- The bottom shelf of the pocket by which a loader holds a grapple rake. Two latch pins drop through it and keep the rake's foot from swinging away.
- Datum: rear face of the rake's mount plate, on the centre line.
- Side cheeks: 6 mm plate, inner faces 609 mm apart. They may be pierced.
- The shelf falls 10° rearward, to lead in the loader's plate, and may reach 80 mm behind the datum.
- Latch pins: 20 mm, vertical, at ±181 mm, 30 mm behind the datum. Allow 10 mm of sideways error.
- When the driver presses the tines into the ground, each pin pushes rearward on the shelf with 5.4 kN.
- No weld may stand inside the pocket.
- Mud packs in here.
- Make 1,200 a year.

I make the shelf a flat strip of 10 mm S355, 609 x 70 mm, laser cut. The slope comes from how the cheeks hold it, so nothing has to be bent.

A tab 24 mm wide at each end passes through the 6 mm cheek and ends flush outside. The tabs set height and angle without a gauge, and can be welded from outside the pocket.

Each latch opening is a slot of 52 x 28 mm. Its length allows about 15 mm of sideways error either way. Its width lets a vertical 20 mm pin through the sloping plate with at least 2 mm to spare, and mud can fall out.

The pins' place leaves 16 mm of metal ahead of the slots. I leave 26 mm behind them, because the pins push rearward. That rear strip, taken as a beam held at both ends, sees 5,400 x 52 / 8 / 1,127 = 31 MPa.

CAD program (OpenSCAD, mm):

```openscad
// Mount ledge.

$fn = 96;

plate = 10;  // thickness of the shelf
loader_w = 603;
pocket_w = loader_w + 6;
mount_d = 70;
cheek_t = 6;
tab = 24;
latch_pitch = 362;
latch_w = 52;
latch_d = 28;
eps = 0.01;

// A strip across the pocket, with a tab at each end.
module shelf(depth) {
    translate([0, depth / 2, 0])
        linear_extrude(plate)
            union() {
                square([pocket_w, depth], center = true);
                square([pocket_w + 2 * cheek_t, tab], center = true);
            }
}

module slot(length, diameter) {
    hull()
        for (side = [-1, 1])
            translate([side * (length - diameter) / 2, 0])
                circle(d = diameter);
}

module latches() {
    for (side = [-1, 1])
        translate([side * latch_pitch / 2, mount_d / 2 - 5, -eps])
            linear_extrude(plate + 2 * eps)
                slot(latch_w, latch_d);
}

module ledge() {
    difference() {
        shelf(mount_d);
        latches();
    }
}

ledge();
```
